This housing collects the air that a turbocharger's compressor wheel throws out, and leads it to a hose.

- Datum: rotor axis, z = 0 at the joint with the bearing housing, z towards the air inlet.
- Bearing housing: 124.6 mm plate up to z = 4, then a 109.9 mm spigot with an O-ring, up to z = 10. Four M6 bolts at radius 68.5, at 31, 121, 211 and 301°, whose 17 mm washers grip the plate's edge. A 3 mm dowel at (0, 58.75) stands up to z = 8 and sets the housing's angle.
- Wheel: 50 mm across at its outlet, 37 mm at its inlet; blade tips at the outlet end at z = 13.1, its nose at z = 33. It turns anticlockwise, seen from the inlet.
- Inlet hose: 60 mm, on the axis. Outlet hose: 40 mm, end at (−83, 45, 33), pointing along −x.
- Actuator bracket: two M6 at x = −9 and 16, z = 9, on a face at y = 75; 200 N of pull.
- Two more fixing points: M8, 16 mm deep, at (−18.5, −70) and (−64.5, 0), on faces at z = 54.5.
- Air at 1.5 bar.
- 20,000 a year; low mass is wanted.

Compression heats the air to well under 200 °C and the pressure is low, so aluminium A356 serves and keeps the mass down. At 20,000 a year a metal die pays for the outside; sand cores form the volute, which no rigid core could leave. The die parts at the top of the rim, 19.5 mm up, and the bosses are drafted from there; at the outlet the parting climbs to the stub's middle, z = 33. The outlet duct's sides are carried down to the rim at 2° of draft: its round underside alone would overhang the rim by up to 4 mm on the side towards the axis, and by about 1 mm at the 121° bolt, and the housing couldn't leave this die. Above the rim's edge this filling keeps the rim's own draft, so that the lower die half comes free too.

The wall over the wheel lies at z = 13.5, which leaves 0.4 mm to the blades and a 3.5 mm diffuser above the spigot. A shelf carries that wall out to 41 mm radius, 1.64 times the wheel's, so the air slows before it enters the volute. The volute grows round to the outlet as it gathers air, and its tongue is blunted.

The inlet bore narrows from 51 to 37.8 mm at the wheel. The 60 mm hose seat has a tapered lead-in, and the 40 mm stub a bead that holds the hose. One turned recess centres the housing on the spigot.

The model, in FreeCAD:

```python
"""Compressor housing."""

import FreeCAD as App
import Part
from FreeCAD import Vector
from math import acos, atan2, cos, degrees, radians, sin, tan

ALLOY_STOCK = 1.5
DRAFT = 2
PRINT_L = 20
PITCH = {5: 0.8, 6: 1, 8: 1.25, 10: 1}  # by thread diameter; this part has M6 and M8
JOINT_Z = 37  # DIFFUSER_Z and the heights in BRACKET_BOLTS count from a level this far below the joint
PLATE_R = 62.5
PLATE_T = 4
SPIGOT_R = 55
DIFFUSER_Z = 47
COLD_SOCKET = (3.2, 4.5)
COLD_R, COLD_RIM_T, COLD_LOBE_R = 69.5, 19.5, 9.5
COLD_BOLT_R, COLD_BOLTS = 68.5, (31, 121, 211, 301)
VOLUTE = [(105, 25, 53, -1, 33, 11, 1.5), (150, 25, 55, -1, 37, 13, 1.5), (195, 25, 58.5, -1, 40.5, 15, 1.5), (240, 25, 62, -1, 43, 16, 1.5), (285, 25, 63, -1, 45.5, 16, 1.5),
          (330, 25, 63, -1, 47.5, 17, 1.5), (370, 25, 63, -1, 49.5, 17.5, 1.5), (410, 25, 64, -1, 50.5, 18, 1.5), (450, 24, 65, -1, 51.5, 19, 1.5)]
DISCHARGE = [(0, *VOLUTE[-1][1:]), (-22, 24, 65.5, 1, 52.5, 19.5, 1), (-44, 24, 66, 7, 54, 20), (-65, 24, 66, 12, 54, 20)]
VOLUTE_ROOM = [(150, 34, 51, 8, 28, 8), (195, 33, 54, 8, 35, 10), (240, 32.5, 57, 8, 38.5, 11), (285, 32, 58, 8, 41, 12), (330, 30.5, 58, 8, 43.5, 13),
               (370, 29.5, 58.5, 8, 45.5, 13.5), (410, 29, 59, 8, 46, 14), (450, 29, 59.5, 8, 46, 14.5)]
DISCHARGE_ROOM = [(0, *VOLUTE_ROOM[-1][1:]), (-22, 29, 60.5, 15, 48, 15), (-45, 28.5, 61.5, 16.5, 49.5, 16), (-66, 28.5, 61.5, 16.5, 49.5, 16)]
SHELF = [(0, 0), (41, 0), (41, 17.5, 3), (27, 17.5, 10), (27, 32), (0, 32)]  # carries the diffuser's wall under the volute to 1.64 wheel radii
TONGUE_AT, TONGUE_R = (-14, 42.5, 8), 10  # blunts the tongue
OUTLET_AT, OUTLET_D, OUTLET_BORE, OUTLET_L, OUTLET_BEAD = (-83, 45, 33), 40, 34, 18, (1.3, 6)  # for a 40 mm hose
OUTLET_FOOT = [(-65, 24.02), (-6, 24.02), (-6, 63.94), (-65, 67)]  # plan of the filling under the outlet duct, at the stub's middle, just inside the duct's skin
INLET_R, INLET_TOP, INLET_SEAT, INLET_LEAD, INLET_BORE_R, THROAT_Z = 30, 74, 17, (1.5, 6.5), 25.5, 34  # for a 60 mm hose
DIFFUSER_GAP, FEEDER_R = 3.5, 12  # the inlet is cast with a narrow bore, so that it feeds the throat
POSTS, POST_D, POST_TOP, POST_RIB_HALF, POST_RIB_TOPS = ((-18.5, -70), (-64.5, 0)), 19.5, 54.5, 7, (40, 36)
LEDGE, LEDGE_T = [(7, -62), (11, -76, 3), (21, -81, 3), (38, -64), (30, -55)], 4.5
LEDGE_BOSSES = (((17.5, -70), 11.5, 4.5), ((26.5, -68), 5, 1.5))
COLD_DOWEL = (0, 58.75)
TIP_GAP = 0.4
INDUCER_R = 18.5
SHROUD_R = 8
BRACKET_Y = 75
BRACKET_BOLTS = ((-9, 46), (16, 46))
BRACKET_PAD = 15
Z = Vector(0, 0, 1)


def polar(r, angle):
    return r * cos(radians(angle)), r * sin(radians(angle))


COLD_BORE_R = INDUCER_R + TIP_GAP
ROOF_Z = DIFFUSER_Z + DIFFUSER_GAP - JOINT_Z
COLD_INSIDE = [(PLATE_R, 0), (PLATE_R, PLATE_T), (SPIGOT_R + 0.6, PLATE_T), (SPIGOT_R, PLATE_T + 1.2), (SPIGOT_R, ROOF_Z), (COLD_BORE_R, ROOF_Z, SHROUD_R), (COLD_BORE_R, THROAT_Z), (INLET_BORE_R, INLET_TOP)]
INLET_OUTSIDE = [(INLET_R - INLET_LEAD[0], INLET_TOP), (INLET_R, INLET_TOP - INLET_LEAD[1]), (INLET_R, INLET_TOP - INLET_SEAT, 0.5), (INLET_R + 3, INLET_TOP - INLET_SEAT)]
COLD_TAPS = [((0, 0, -1), [(*polar(COLD_BOLT_R, a), 0) for a in COLD_BOLTS], 6, 14.5),
             ((0, 0, 1), [(*p, POST_TOP) for p in POSTS], 8, 16),
             ((0, 1, 0), [(x, BRACKET_Y, z - JOINT_Z) for x, z in BRACKET_BOLTS], 6, 13.5)]


def aimed(shape, at, direction):
    """A copy of the shape with its origin at a point and its z axis along a direction."""
    shape = shape.copy()
    shape.Placement = App.Placement(Vector(*at), App.Rotation(Z, Vector(*direction)))
    return shape


def outline(corners, up=Vector(0, 1, 0), inset=0):
    """A closed wire, rounded at the corners that have a radius. The inset is for convex outlines."""
    points = [Vector(c[0], 0, 0) + up * c[1] for c in corners]
    turns = []
    for i, at in enumerate(points):
        back = (points[i - 1] - at).normalize()
        ahead = (points[(i + 1) % len(points)] - at).normalize()
        inwards = (back + ahead).normalize()
        half = back.getAngle(ahead) / 2
        at = at + inwards * (inset / sin(half))
        if len(corners[i]) > 2:
            radius = corners[i][2] - inset
            reach = radius / tan(half)
            turns.append((at + back * reach, at + inwards * (radius / sin(half) - radius), at + ahead * reach))
        else:
            turns.append((at,))
    edges = []
    for start, end in zip(turns, turns[1:] + turns[:1]):
        edges.append(Part.LineSegment(start[-1], end[0]).toShape())
        if len(end) > 1:
            edges.append(Part.Arc(*end).toShape())
    return Part.Wire(edges)


def turned(corners):
    """An outline of (radius, z) revolved about z."""
    return Part.Face(outline(corners, Z)).revolve(Vector(0, 0, 0), Z, 360)


def duct(rows, straight=False):
    """A loft round the rotor, or straight along x."""
    sections = []
    for at, a0, a1, z0, z1, corner, *lean in rows:
        section = outline([(a0, z0, corner), (a1, z0, corner), (a1 - sum(lean), z1, corner), (a0, z1, corner)], Z)
        if straight:
            section = section.rotated(Vector(0, 0, 0), Z, 90).translated(Vector(at, 0, 0))
        else:
            section = section.rotated(Vector(0, 0, 0), Z, at)
        sections.append(section)
    return Part.makeLoft(sections, True, False, False, 8)


def boss(d, length, edge=1.5):
    """A drafted boss, its end face at z = 0."""
    return turned([(0, 0), (d / 2, 0, edge), (d / 2 + length * tan(radians(DRAFT)), -length), (0, -length)])


def hanging(corners, depth):
    """A drafted block that goes down from the top of the rim."""
    lower = outline(corners, inset=depth * tan(radians(DRAFT))).translated(Vector(0, 0, -depth))
    return Part.makeLoft([outline(corners), lower], True, True).translated(Vector(0, 0, COLD_RIM_T))


def tapped(taps):
    """The room of tapped holes: the thread, two more pitches of the tap drill, and its point."""
    holes = []
    for direction, places, d, depth in taps:
        r, deep = (d - PITCH[d]) / 2, depth + 2 * PITCH[d]
        hole = turned([(0, 1), (d / 2, 1), (d / 2, -depth), (r, -depth), (r, -deep), (0, -deep - 0.6 * r)])
        holes += [aimed(hole, at, direction) for at in places]
    return holes


def drilled(d, depth):
    return turned([(0, 1), (d / 2, 1), (d / 2, -depth), (0, -depth - 0.3 * d)])


def lobed(r, bolt_r, angles, lobe_r, blend):
    """A wire round a disc and its bolt lobes, with the corners between them blended."""
    to_centre, to_bolt = r + blend, lobe_r + blend
    spread = degrees(acos((bolt_r ** 2 + to_centre ** 2 - to_bolt ** 2) / (2 * bolt_r * to_centre)))

    def blend_points(a, offset):
        """Start, middle and end of a blend, from the disc to the lobe."""
        centre = Vector(*polar(to_centre, a + offset))
        disc_way = (Vector(0, 0, 0) - centre).normalize()
        lobe_way = (Vector(*polar(bolt_r, a)) - centre).normalize()
        return [centre + way * blend for way in (disc_way, (disc_way + lobe_way).normalize(), lobe_way)]

    arcs = []
    for a, following in zip(angles, angles[1:] + (angles[0] + 360,)):
        out = blend_points(a, -spread)
        back = blend_points(a, spread)[::-1]
        arcs += [
            Part.Arc(*out),
            Part.Arc(out[-1], Vector(*polar(bolt_r + lobe_r, a)), back[0]),
            Part.Arc(*back),
            Part.Arc(back[-1], Vector(*polar(r, (a + following) / 2)), Vector(*polar(r, following - spread))),
        ]
    return Part.Wire([arc.toShape() for arc in arcs])


def middle(edge):
    return edge.discretize(3)[1]


def weld(body, tool, radius, pick=list):
    """Joins a tool to the body and fillets the picked ones of the edges where they meet."""
    old = Part.makeCompound(body.Edges + tool.Edges)
    joined = body.fuse(tool)
    seam = [e for e in joined.Edges if old.distToShape(Part.Vertex(middle(e)))[0] > 0.01]
    return joined.makeFillet(radius, pick(seam))


def compressor_casting():
    """The outside of the compressor housing, with machining stock. The die parts at the top of the rim."""
    s, r = ALLOY_STOCK, OUTLET_D / 2
    parting = Vector(0, 0, COLD_RIM_T)
    rim_h = COLD_RIM_T + s
    lean = rim_h * tan(radians(DRAFT))
    rim = Part.makeLoft([
        lobed(COLD_R, COLD_BOLT_R, COLD_BOLTS, COLD_LOBE_R, 12).translated(parting),
        lobed(COLD_R - lean, COLD_BOLT_R, COLD_BOLTS, COLD_LOBE_R - lean, 12 + lean).translated(Vector(0, 0, -s)),
    ], True, True)

    body = duct(VOLUTE)
    for (x, y), top in zip(POSTS, POST_RIB_TOPS):
        section = outline([(-POST_RIB_HALF - 1, 5, 3), (POST_RIB_HALF + 1, 5, 3), (POST_RIB_HALF, top, 4), (-POST_RIB_HALF, top, 4)], Z)
        rib = Part.Face(section).extrude(Vector(0, POST_D + 2, 0))
        rib = rib.translated(Vector(0, 5.5 - Vector(x, y, 0).Length, 0)).rotated(Vector(0, 0, 0), Z, degrees(atan2(x, -y)))
        body = weld(body, rib, 4)
    body = weld(body, rim, 2, lambda seam: sorted(seam, key=lambda e: e.Length)[-3:])
    inlet = boss(2 * INLET_R + s, INLET_TOP, 1).translated(Vector(0, 0, INLET_TOP + s))
    body = weld(body, inlet, 3, lambda seam: [min(seam, key=lambda e: middle(e).y)])
    body = body.fuse(duct(DISCHARGE, straight=True))
    stub = turned([(0, 0), (r - 0.5, 0), (r + OUTLET_BEAD[0], -OUTLET_BEAD[1] / 2, 3), (r, -OUTLET_BEAD[1], 2), (r, -OUTLET_L - 1), (0, -OUTLET_L - 1)])
    body = body.fuse(aimed(stub, OUTLET_AT, (-1, 0, 0)))

    y0, y1 = BRACKET_Y + s - BRACKET_PAD, BRACKET_Y + s
    for x, _ in BRACKET_BOLTS:
        x0, x1 = x - BRACKET_PAD / 2, x + BRACKET_PAD / 2
        body = body.fuse(hanging([(x0, y0, 2), (x1, y0, 2), (x1, y1, 2), (x0, y1, 2)], rim_h))

    post = turned([(0, POST_TOP), (POST_D / 2 - 1, POST_TOP, 1), (POST_D / 2, COLD_RIM_T), (POST_D / 2 - 0.2, COLD_RIM_T - LEDGE_T, 1.5), (0, COLD_RIM_T - LEDGE_T)])
    for at in POSTS:
        body = body.fuse(post.translated(Vector(*at, 0)))

    ledge = hanging(LEDGE, LEDGE_T)
    body = weld(body, ledge, 2, lambda seam: [e for e in seam if e.CenterOfMass.z < COLD_RIM_T - LEDGE_T + 0.01])
    for at, d, high in LEDGE_BOSSES:
        body = body.fuse(boss(d, high, 0.8).translated(Vector(*at, COLD_RIM_T + high)))

    # the outlet duct's sides go down to the rim, so that no hollow under them locks the die; the filling ends on the rim's own draft
    rise = OUTLET_AT[2] - COLD_RIM_T
    flare = rise * tan(radians(DRAFT))
    stub_level = Vector(0, 0, OUTLET_AT[2])
    foot = Part.makeLoft([
        outline([(x, y - flare if y < OUTLET_AT[1] else y + flare) for x, y in OUTLET_FOOT]).translated(parting),
        outline(OUTLET_FOOT).translated(stub_level),
    ], True, True)
    over_rim = Part.makeLoft([
        lobed(COLD_R, COLD_BOLT_R, COLD_BOLTS, COLD_LOBE_R, 12).translated(parting),
        lobed(COLD_R + flare, COLD_BOLT_R, COLD_BOLTS, COLD_LOBE_R + flare, 12 - flare).translated(stub_level),
    ], True, True)
    return body.fuse(foot.common(over_rim))


def compressor_core():
    """The air passages as cast, with a print at each mouth."""
    s = ALLOY_STOCK
    outlet = Vector(*OUTLET_AT)
    core = duct(VOLUTE_ROOM).fuse(duct(DISCHARGE_ROOM, straight=True))
    core = core.fuse(Part.makeCylinder(TONGUE_R, 2 * TONGUE_R, Vector(*TONGUE_AT)))
    core = core.cut(turned(SHELF))
    core = core.fuse(Part.makeCylinder(OUTLET_BORE / 2, OUTLET_L + 1, outlet, Vector(1, 0, 0)))
    core = core.fuse(Part.makeCylinder(OUTLET_D / 2 + 4, PRINT_L, outlet, Vector(-1, 0, 0)))
    return core.fuse(
        turned([(0, -PRINT_L), (SPIGOT_R - s - 1, -PRINT_L), (SPIGOT_R - s, ROOF_Z - s), (COLD_BORE_R - s, ROOF_Z - s, SHROUD_R + s),
                (FEEDER_R, INLET_TOP - INLET_SEAT), (FEEDER_R - 1.5, INLET_TOP + PRINT_L), (0, INLET_TOP + PRINT_L)])
    )


part = compressor_casting().cut(compressor_core())
part = part.cut(turned([(0, -5), (90, -5), (90, 0), *COLD_INSIDE, *INLET_OUTSIDE, (INLET_R + 3, INLET_TOP + 5), (0, INLET_TOP + 5)]))
part = part.cut(Part.makeBox(2 * INLET_R, 10, 2.5 * COLD_RIM_T, Vector(-INLET_R, BRACKET_Y, -1.25 * COLD_RIM_T)))
for hole in tapped(COLD_TAPS):
    part = part.cut(hole)
part = part.cut(aimed(drilled(*COLD_SOCKET), (*COLD_DOWEL, PLATE_T), (0, 0, -1)))

result = part.removeSplitter()
Part.show(result)
```
